Closing the underside of a micro servo, this part meets the body's 28 x 13.2 mm rim at z = 6.5 (z from the underside, x from the middle), where the body's walls are 1.2 mm thick with screw bosses of 1.7 mm radius in the corners. A 12 x 10 mm motor at x = -6.25 reaches down to z = 1.9, and its tail and tags to 1.2; a circuit board from x = 0.1 to 12.6, 10.4 mm wide, has its underside at z = 11.1 and must not drop. Beside the board's inner end two ribs on the body's side walls, from y = ±4.15 outward, come down to z = 7.0; their faces toward +x lie at x = -0.05 at z = 11.0 and at -0.09 at their lower ends, and guide the cover lengthwise. Four 1.4 mm screws with heads 2.4 mm across and 0.75 high enter from below at x = ±12.3, y = ±4.85 and may not stand out, since the servo sits on this face; at the +x end a flat lead of three 1.1 mm cores leaves at z = 8 through a notch 3.5 mm wide with its top at 8.45, and must be held against a tug; silicone sealant is laid over its exit last. The car is used in dust and splashes, and 200,000 are needed a year.

The motor's tail leaves room for a floor of 1.05 mm, with 0.15 mm to spare. The cover is a shallow ABS tray, moulded and parted at its rim, with its two far screw bosses scooped for the motor can.

Four fingers rise along the side walls to z = 11.0. They do two jobs: with 0.05 mm of play they locate the cover in the body, and they stop 0.1 mm under the board to back it. Their tips are chamfered to find their way in.

Corner notches 3.3 mm square and 0.8 deep sink the 0.75 mm screw heads, so the servo sits flat. A tongue at the lead end rises to z = 7.55. Against the notch's top at 8.45 it leaves 0.9 mm for 1.1 mm cores, an 18% squeeze meant to take a tug before the solder joints do.

The underside also has a shallow well in its middle. A dome behind it, even 0.15 mm high, would leave no spare room under the motor's nearer tag, and a motor slightly over length would hold the cover off its rim. So the inside stays flat there: the floor over the well is 0.75 mm thick, and the tag has 0.15 mm to spare.

The rim meets the body face to face. The sealant over the lead closes the notch, but elsewhere dust and splashes could creep in through a bare seam. So a thin bead of neutral-cure, low-volatile silicone goes round the rim before the cover is closed; vapour from a common grade, shut in with the motor, can foul its brushes. The bead runs from one side of the tongue round to the other and passes inside the screw holes, where 0.8 mm of rim is left for it. The screws must be tightened before it skins, or it would hold the rim open. Whoever opens the servo has to cut the bead and lay a new one.

The part in CadQuery (millimetres):

```python
"""Bottom cover."""

import math
import cadquery as cq

LENGTH, WIDTH, CORNER_R = 28, 13.2, 1
WALL = 1.2
FLOOR = 1.05
DRAFT, SHUT_OFF = 0.5, 4
LOWER_SEAM = 6.5  # sealed with a thin bead of neutral-cure, low-volatile silicone, inside the screw holes
LIP_PLAY = 0.05
ROOM_CORNER_R = 0.38
INSIDE_R = 0.25
TIP_CHAMFER = 0.3
SCREW_X, SCREW_Y = 12.3, 4.85
HEAD_D = 2.4
SCREW_HOLE = 1.5
BOSS_R = 1.7
SCREWS = [(sx * SCREW_X, sy * SCREW_Y) for sx in (-1, 1) for sy in (-1, 1)]
PIP_D = 1
COVER_INSET, COVER_DRAFT, COVER_EDGE_R = 0.05, 1, 0.45
NOTCH_SIDE, NOTCH_DEPTH = 3.3, 0.8
WELL_D, WELL_DEPTH = 2.2, 0.3


class Gear:
    def __init__(self, module, teeth, shift, addendum, dedendum, thinning):
        self.module, self.teeth, self.shift = module, teeth, shift
        self.addendum, self.dedendum, self.thinning = addendum, dedendum, thinning


MOTOR_PINION, WHEEL_1 = Gear(0.3, 7, 0.4, 0.95, 1.25, 0), Gear(0.3, 33, -0.4, 1, 1.2, 0.15)  # the finest hob is module 0.3
PINION_1, WHEEL_2 = Gear(0.4, 7, 0.5, 0.85, 1.2, 0), Gear(0.4, 26, -0.5, 1, 1, 0.1)
PINION_2, WHEEL_3 = Gear(0.4, 8, 0.25, 0.9, 1.15, 0.04), Gear(0.4, 25, -0.25, 0.95, 1.1, 0.04)
PINION_3, OUTPUT_WHEEL = Gear(0.5, 8, 0.3, 1, 1.1, 0.02), Gear(0.5, 21, -0.3, 0.75, 1.1, 0.04)
MESHES = [(MOTOR_PINION, WHEEL_1), (PINION_1, WHEEL_2), (PINION_2, WHEEL_3), (PINION_3, OUTPUT_WHEEL)]
CENTRES = [pinion.module * (pinion.teeth + wheel.teeth) / 2 for pinion, wheel in MESHES]
OUTPUT_X = 7
MIDDLE_X = OUTPUT_X - CENTRES[3]
MOTOR_X = MIDDLE_X - CENTRES[0]
DECK_UNDER = 16.9
MOTOR_D = 12
MOTOR_GAP = 0.1
POT_H = 4
POT_FOOT_H = 1
BOARD_X0 = 0.1
BOARD_T = 0.8
BOARD_PLAY = 0.1
BOARD_TOP = DECK_UNDER - POT_H - POT_FOOT_H
BOARD_Z = BOARD_TOP - BOARD_T
FINGER_Y, FINGER_W, END_FINGER_X = 4.15, 1.6, 9.2  # four fingers of the bottom cover back it
LEAD_Z = 8
LEAD_NOTCH_W, LEAD_NOTCH_H = 3.5, 0.9  # it squeezes the cores by 18%, which relieves their solder joints


def lean(height, angle=DRAFT):
    return height * math.tan(math.radians(angle))


def drafted(sketch, start, end, angle=DRAFT):
    """A boss or pocket that has the sketch's size at height start and narrows toward height end."""
    return cq.Workplane("XY", origin=(0, 0, start)).placeSketch(sketch).extrude(end - start, taper=angle)


def discs(d, *places):
    return cq.Sketch().push(places).circle(d / 2).reset()


def bars(*spans):
    """Rectangles given as (x0, x1, y0, y1)."""
    sketch = cq.Sketch()
    for x0, x1, y0, y1 in spans:
        sketch = sketch.push([((x0 + x1) / 2, (y0 + y1) / 2)]).rect(abs(x1 - x0), abs(y1 - y0)).reset()
    return sketch


def outline(inset=0.0):
    """The plan of the case."""
    return cq.Sketch().rect(LENGTH - 2 * inset, WIDTH - 2 * inset).vertices().fillet(CORNER_R - inset).reset()


def room(inset, boss_r=BOSS_R):
    """The plan of the inside, between the four screw bosses."""
    return (
        cq.Sketch()
        .rect(LENGTH - 2 * inset, WIDTH - 2 * inset)
        .push([(x + math.copysign(boss_r, x), y + math.copysign(boss_r, y)) for x, y in SCREWS])
        .rect(4 * boss_r, 4 * boss_r, mode="s")
        .reset()
        .vertices("not (<X or >X or <Y or >Y)")
        .fillet(boss_r)
        .reset()
        .vertices("<X or >X or <Y or >Y")
        .fillet(ROOM_CORNER_R)
        .reset()
    )


def motor_scoops(end):
    """What the motor's can takes out of the two far screw bosses, from the lower seam to height end."""
    can = discs(MOTOR_D + 2 * (MOTOR_GAP + lean(abs(end - LOWER_SEAM))), (MOTOR_X, 0))
    sides = bars(*[(-SCREW_X, BOSS_R + 0.5 - SCREW_X, s * (SCREW_Y - BOSS_R - 0.5), s * WIDTH / 2) for s in (-1, 1)])
    return drafted(can, LOWER_SEAM, end).intersect(drafted(sides, LOWER_SEAM, end))


inset = WALL + COVER_INSET
in_wall_y = (WIDTH - WALL) / 2
cover = drafted(outline(COVER_INSET), LOWER_SEAM, 0, COVER_DRAFT).faces("<Z").edges().fillet(COVER_EDGE_R)

# Corner notches for the screw heads, and the well in the middle
notches = (
    cq.Sketch()
    .push([(math.copysign(LENGTH / 2, x), math.copysign(WIDTH / 2, y)) for x, y in SCREWS])
    .rect(2 * NOTCH_SIDE, 2 * NOTCH_SIDE)
    .reset()
    .vertices()
    .fillet(HEAD_D / 2)
    .reset()
)
cover = (
    cover.cut(drafted(notches, 0, NOTCH_DEPTH, 5))
    .cut(drafted(discs(WELL_D, (0, 0)), 0, WELL_DEPTH, 30))
    .union(drafted(discs(PIP_D + 0.1, (0, 0)), WELL_DEPTH, 0, 5))
)

# Inside; the floor stays flat behind the well, to clear the motor's nearer tag
cover = cover.cut(drafted(room(inset), LOWER_SEAM, FLOOR).faces("<Z").edges().fillet(INSIDE_R))
cover = cover.cut(motor_scoops(FLOOR + INSIDE_R))

# Four fingers run up into the middle case, locate the cover and back the board
guide = BOARD_X0 - BOARD_PLAY + LIP_PLAY - lean(DECK_UNDER - FLOOR)
fingers = [(x, x + FINGER_W, s * FINGER_Y, s * in_wall_y) for x in (guide, END_FINGER_X) for s in (-1, 1)]
space = drafted(outline(), 0, LOWER_SEAM, 0).union(
    drafted(room(WALL + LIP_PLAY, BOSS_R + LIP_PLAY), LOWER_SEAM, BOARD_Z)
)
cover = cover.union(drafted(bars(*fingers), FLOOR, BOARD_Z - BOARD_PLAY).intersect(space))
cover = cover.faces(">Z").edges().chamfer(TIP_CHAMFER)

# Tongue that pinches the lead in its notch
half = LEAD_NOTCH_W / 2 + lean(LEAD_Z + LEAD_NOTCH_H / 2 - LOWER_SEAM, SHUT_OFF) - 0.08
tongue = bars((LENGTH / 2 - inset, LENGTH / 2 - COVER_INSET, -half, half))
cover = cover.union(drafted(tongue, LOWER_SEAM, LEAD_Z - LEAD_NOTCH_H / 2, SHUT_OFF))

# Screw holes
cover = cover.cut(drafted(discs(SCREW_HOLE + 2 * lean(LOWER_SEAM - NOTCH_DEPTH), *SCREWS), LOWER_SEAM, NOTCH_DEPTH))

result = cover
```
